Each joint of a small robot has three of these planet gears, so 4,500 are needed a year. Centred 10.8 mm from the joint's axis, the planet meshes with a 12-tooth sun (shift +0.3) and a fixed 60-tooth ring (shift −0.3), both module 0.6 and 20°, and turns on a hardened 4 mm pin through a 4 × 7 × 7 mm needle cage that has no outer ring, between two shims 7.2 mm apart. At peak the pin bears 617 N, half from each mesh; in steady work the planet turns at about 100 rpm in grease, with more than 0.01 mm of added play at the pin unwelcome.

The needles run straight on the planet's bore, so the bore must be as hard as a bearing race, and the teeth need a hard skin over a tough core. Case-hardened 16MnCr5 gives both.

With 24 teeth at shift −0.3 the planet fits the given centre distance; its tips lie at 15.24 mm. It is 7 mm wide, which leaves 0.2 mm between the shims. Each mesh carries 309 N. With 6.4 mm of full face between the chamfers and a form factor of about 0.3, the root sees 309 / (6.4 × 0.6 × 0.3) = 270 MPa, at peak only.

The bore is 7.01 mm, for 0.01 mm of play round the needles. About 2.8 mm of steel remains between it and the tooth roots.

The blank is turned, hobbed right through, hardened, and then ground where the needles run.

The model, in CadQuery:

```python
"""Output planet."""

import math
import cadquery as cq

COVER_H = 5.7
LEAD_IN = 0.3
PLANET_TEETH = 24
PRESSURE_ANGLE = 20
SHIFT = 0.3  # plus on the suns, minus on planets and rings
IN_MODULE, OUT_MODULE = 0.4, 0.6
OUT_FACE = 7
THINNING = {IN_MODULE: 0.015, OUT_MODULE: 0.01}  # off every tooth; with the planets' play on their pins, 14 arcmin at the output
NEEDLE_CAGE = (4, 7, 7)
NEEDLE_PLAY = 0.01
Z_REAR = 43
Z_TOP = Z_REAR + COVER_H


def polar(radius, degrees):
    return radius * math.cos(math.radians(degrees)), radius * math.sin(math.radians(degrees))


def tip_diameter(module, teeth, shift):
    return module * (teeth + 2 + 2 * shift)


def tube(bore, outside, length, inside_edge=LEAD_IN, outside_edge=LEAD_IN):
    """The contour of a plain ring that stands on z = 0."""
    return [(bore, 0, inside_edge), (outside, 0, outside_edge), (outside, length, outside_edge), (bore, length, inside_edge)]


OUTPUT_PLANET = tube(NEEDLE_CAGE[1] + NEEDLE_PLAY, tip_diameter(OUT_MODULE, PLANET_TEETH, -SHIFT), OUT_FACE)


def corners(contour):
    """A contour's (radius, z) points, with its chamfers cut."""
    points = [cq.Vector(d / 2, z) for d, z, *_ in contour]
    out = []
    for k, (here, corner) in enumerate(zip(points, contour)):
        chamfered = len(corner) > 2 and corner[2]
        out += [here + (other - here).normalized() * corner[2] for other in (points[k - 1], points[(k + 1) % len(points)])] if chamfered else [here]
    return [(p.x, p.y) for p in out]


def flank(module, teeth, shift, thinning, r0, r1):
    """(radius, degrees from the tooth's middle) along an involute."""
    alpha = math.radians(PRESSURE_ANGLE)
    base = module * teeth / 2 * math.cos(alpha)
    at_base = (math.pi / 2 + 2 * shift * math.tan(alpha) - thinning / module) / teeth + math.tan(alpha) - alpha
    first, last = (math.sqrt(max((r / base) ** 2 - 1, 0)) for r in (r0, r1))
    rolls = [math.sqrt(first ** 2 + (last ** 2 - first ** 2) * (k / 5) ** 1.5) for k in range(6)]
    return [(base * math.hypot(1, roll), math.degrees(at_base - roll + math.atan(roll))) for roll in rolls]


def tooth_gaps(module, teeth, shift):
    """What the hob takes out of a wheel. A tooth stands on +x."""
    root, outside = module * (teeth / 2 - 1.25 + shift), module * (teeth / 2 + 1.1 + shift)
    side = [(r, 180 / teeth - a) for r, a in flank(module, teeth, shift, THINNING[module], 0, outside)]
    left, right = ([polar(r, way * a) for r, a in side] for way in (1, -1))
    gap = (
        cq.Workplane("XY")
        .moveTo(*left[0])
        .spline(left[1:], includeCurrent=True)
        .threePointArc((outside, 0), right[-1])
        .spline(right[-2::-1], includeCurrent=True)
        .threePointArc((root, 0), left[0])
        .close()
        .extrude(Z_TOP, both=True)
        .val()
    )
    return cq.Workplane("XY").polarArray(0, 180 / teeth, 360, teeth).eachpoint(lambda loc: gap.moved(loc))


contour = OUTPUT_PLANET
module = OUT_MODULE
teeth = PLANET_TEETH
shift = -SHIFT

wheel = (
    cq.Workplane("XZ")
    .polyline(corners(contour))
    .close()
    .revolve(360, (0, 0, 0), (0, 1, 0))
    .cut(tooth_gaps(module, teeth, shift))
)

result = wheel
```
